Design the outer tube of a drone's folding arm. It joins a hinge to a motor mount and carries the cables inside. Measure from the outer end.

- Motor mount: a socket of 55.2 mm bore takes the first 54 mm. Its M4 key screw sits at 34 mm. On right arms it lies 2° from the top toward the cable port; on left arms the tube may be turned over, and the same must hold.
- Controller: clamps round 55 mm from 58 to 234 mm, with a 25 mm cable port in the aft side at 146 mm.
- Hinge: butts on the inner end at 476 mm. Its spigot, 56 mm long, will follow your bore. M5 key screws enter top and bottom at 436 mm, and a collar clamps round 55 mm from 451 to 473 mm.
- Cables need 45 mm clear.

The rotors lift 680 N at worst, on an axis 58 mm beyond the outer end. Rain and farm chemicals reach it. Quantity: 80,000 a year.

The outside is fixed at 55 mm and the length at 476 mm, which leaves the material and the wall. I saw it from drawn 6061-T6 tube, drill it in a jig and anodise it.

The section to watch is at the hinge's key holes, since they sit on the top and bottom where lift bends the tube hardest. There the moment is 680 N × 494 mm = 336 N m. A 2 mm wall gives 79 MPa, and about three times that at the edge of a hole, 237 MPa, if the spigot gave no help. The alloy yields at about 275. A 1 mm wall would nearly double the stress and fail there. The 51 mm bore leaves the cables room.

The 25 mm port is in the side, near the neutral axis for lift. Two 4.1 mm key holes for the mount, one above and one below, each lean 2° toward the port, so one tube serves right and left arms.

CAD program (OpenSCAD, mm):

```openscad
// Arm tube. x = 0 is the rotors' axis: the outer end lies at x = -58, and the inner end at x = -534. On a right arm z points up and y aft.

$fn = 192;

MOTOR_ROLL = 2;
TUBE_D = 55;
TUBE_WALL = 2;
TUBE_PORT = 25;
SOCKET_FLOOR = 58;
TUBE_KEY = 92;
CONTROLLER_X = -204;
HINGE_X = -570;
OUTER_LENGTH = 36;
OUTER_KEY = 76;
KEY_PLAY = 0.1;

TUBE_LENGTH = -HINGE_X - OUTER_LENGTH - SOCKET_FLOOR;
MOUNT_KEY_WAYS = [-MOTOR_ROLL, 180 + MOTOR_ROLL];  // they set the rotors' cant: one on the right, the other, turned over, on the left
start = -SOCKET_FLOOR - TUBE_LENGTH;
eps = 1;

// A radial hole at x, turned about the tube's axis from +z; depth runs inward from the tube's skin.
module drill(x, way, d, depth) {
    translate([x, 0, 0])
        rotate([way, 0, 0])
            translate([0, 0, TUBE_D / 2 - depth])
                cylinder(d = d, h = depth + eps);
}

module tube() {
    translate([start, 0, 0])
        rotate([90, 0, 90])
            linear_extrude(TUBE_LENGTH)
                difference() {
                    circle(d = TUBE_D);
                    circle(r = TUBE_D / 2 - TUBE_WALL);
                }
}

difference() {
    tube();
    for (way = MOUNT_KEY_WAYS)
        drill(-TUBE_KEY, way, 4 + KEY_PLAY, 5);
    drill(CONTROLLER_X, -90, TUBE_PORT, 9);
    drill(HINGE_X + OUTER_KEY, 0, 5 + KEY_PLAY, TUBE_D + 1);
}
```
